A split collar clamps a drone's removable arm, and this hand lever tightens it without tools. The collar is 52 mm in diameter and 12 mm wide. Seen along its axis, an M4 draw screw crosses 26 mm below the centre and ends, on the left, in a threaded cross barrel 7 mm in diameter and 12 mm long. The lever pushes against a steel washer, 9 mm across, whose face is 13.8 mm left of the centreline. It must take up as much as 0.8 mm of play, hold 1,500 N through vibration with nobody touching it, and lie close to the collar in flight. It is used in rain and with gloves; 1,200 a year.

To hold by itself, the lever has to be a cam that rests past dead centre. Its 6 mm radius disc is set 1.03 mm off the 7 mm barrel hole and stops 14° past centre. Opening it by 102° gives back 0.96 mm, more than the 0.8 mm of play.

At worst 1,500 N × 1.03 mm asks for 1.5 N m, or about 24 N at the tip, 64 mm away, before friction.

The blade is 3.2 mm thick and follows the collar over 153°, 0.03 mm clear of it. Its tip curls outward for a gloved finger. A 4.5 mm slot lets the draw screw swing through the cam.

The slot leaves only two strips, 2.25 mm each, pressing on the 9 mm washer: 330 N/mm. That contact decides the material, 7075-T6 rather than a softer aluminium. The profile is the same through the full 12 mm width, so it mills from plate, with the slot as a second cut. One corner needs a radius for that: where the blade's inner side meets the disc, the two outlines alone would leave a sharp corner, and an end mill can't cut it. The 1.5 mm radius there suits a 3 mm cutter and clears the collar by 0.46 mm.

The model, in FreeCAD:

```python
"""Clamp lever."""

import math

import FreeCAD as App
import Part
from FreeCAD import Vector

COLLAR_D = 52
LUG_HALF = 13
DRAW_DROP = 26
CAM_R = 6
CAM_THROW = 1
CAM_PAST = 0.25
CAM_WASHER = (4.3, 9, 0.8)
BARREL_D, LEVER_W, LEVER_T, LEVER_SLOT = 7, 12, 3.2, 4.5
LEVER_START = 227
LEVER_END = 74
CAM_CENTRE = Vector(-LUG_HALF - CAM_WASHER[2] - CAM_R, -DRAW_DROP - CAM_PAST, 0)
CAM_PIVOT = Vector(CAM_CENTRE.x - CAM_THROW, -DRAW_DROP, 0)


def polar(radius, angle):
    a = math.radians(angle)
    return Vector(radius * math.cos(a), radius * math.sin(a), 0)


def bearing(a, b):
    """Angle of the line from a to b, in degrees."""
    return math.degrees(math.atan2(b.y - a.y, b.x - a.x))


def arc(centre, radius, start, end):
    """Counter-clockwise arc between two angles."""
    return Part.makeCircle(radius, centre, Vector(0, 0, 1), start, start + (end - start) % 360)


def meet(a, ra, b, rb):
    """Where the circles about a and b cross, on the left of the line from a to b."""
    d = a.distanceToPoint(b)
    along = (ra**2 - rb**2 + d**2) / (2 * d)
    return a + polar(ra, bearing(a, b) + math.degrees(math.acos(along / ra)))


def lever_outline():
    """The eccentric stands 14 degrees past dead centre when the blade lies on the collar."""
    middle = COLLAR_D / 2 + 0.03 + LEVER_T / 2
    half = LEVER_T / 2
    origin = Vector(0, 0, 0)
    heel = polar(middle, LEVER_START)

    # the tip curls away from the collar
    curl_r = 14
    curl = polar(middle + curl_r, LEVER_END)
    curl_start = LEVER_END + 180
    curl_end = curl_start + 35
    tip = curl + polar(curl_r, curl_end)

    outer_r = 3.5
    outer = meet(CAM_CENTRE, CAM_R + outer_r, origin, middle + half + outer_r)
    inner_r = 1.5  # lets an end mill into the inner corner
    inner = meet(heel, half + inner_r, CAM_CENTRE, CAM_R + inner_r)

    edges = [
        arc(CAM_CENTRE, CAM_R, bearing(CAM_CENTRE, outer), bearing(CAM_CENTRE, inner)),
        arc(inner, inner_r, bearing(inner, heel), bearing(inner, CAM_CENTRE)),
        arc(heel, half, bearing(heel, inner), LEVER_START - 180),
        arc(origin, middle - half, LEVER_END, LEVER_START),
        arc(curl, curl_r + half, curl_start, curl_end),
        arc(tip, half, curl_end, curl_end + 180),
        arc(curl, curl_r - half, curl_start, curl_end),
        arc(origin, middle + half, LEVER_END, bearing(origin, outer)),
        arc(outer, outer_r, bearing(outer, CAM_CENTRE), bearing(outer, origin)),
    ]
    return Part.Face(Part.Wire(edges))


lever = lever_outline().translated(Vector(0, 0, -LEVER_W / 2)).extrude(Vector(0, 0, LEVER_W))

hole = Part.makeCylinder(BARREL_D / 2, LEVER_W + 2, CAM_PIVOT - Vector(0, 0, LEVER_W / 2 + 1))

slot = Part.makeBox(20, 20, LEVER_SLOT, Vector(0, -10, -LEVER_SLOT / 2))
slot.Placement = App.Placement(CAM_PIVOT, App.Rotation(Vector(0, 0, 1), -45)) * slot.Placement

result = lever.cut(hole).cut(slot).removeSplitter()
Part.show(result)
```
